Under a warehouse robot, a dock's sprung shoe slides onto this contact with 40 N and passes 25 A at 48 V, several times a day, indoors. Upward from the top of the robot's steel floor come an 8 mm insulating block with a 9.9 mm hole that holds the contact, then a washer of 1.6, an M8 nut of 6.8, a cable lug of 1.5 and a second nut of 6.8 mm. Downward come the 3 mm floor with a 32 mm hole and a 3 mm plastic skid with a 27 mm hole, beyond which the contact must stand slightly proud. The robot has a pair of them, so 800 are made a year.

Copper carries the current with little heat, and nickel plating keeps the rubbing face from tarnishing. The part is round throughout, so it is turned from bar.

The head is 26 mm across. That leaves 3 mm to the steel edge of the floor and 0.5 to the skid, which guides it. It is 7 mm high: 3 for the floor, 3 for the skid, and 1 mm proud for the shoe. A 1 mm chamfer round the face lets the shoe slide on.

Above the head a neck of 10 mm is knurled and pressed into the block's 9.9 mm hole, so the contact doesn't turn under the nuts. It is 7 mm long, 1 less than the block, and so the first nut clamps the block. The stack above the floor adds up to 24.7 mm, and the M8 end reaches 28. Its core of about 33 mm² carries 25 / 33 = 0.8 A/mm².

The part in FreeCAD (millimetres):

```python
"""Charge pole."""

import FreeCAD as App
import Part
from FreeCAD import Vector

FLOOR_T = 3
POLE_D = 26
POLE_STUD = 28
POLE_NECK = (10, 7)
SKID = (140, 134, 3)
POLE_HEAD = FLOOR_T + SKID[2] + 1


def turned(profile):
    """A solid of revolution about z, from (diameter, z) corners."""
    points = [Vector(d / 2, 0, z) for d, z in profile]
    face = Part.Face(Part.makePolygon(points + points[:1]))
    return face.revolve(Vector(0, 0, 0), Vector(0, 0, 1), 360)


neck, length = POLE_NECK
result = turned([(0, -POLE_HEAD), (POLE_D - 2, -POLE_HEAD), (POLE_D, 1 - POLE_HEAD), (POLE_D, 0), (neck, 0), (neck, length - 1), (8, length),
                 (8, POLE_STUD - 1), (6, POLE_STUD), (0, POLE_STUD)])
Part.show(result)
```
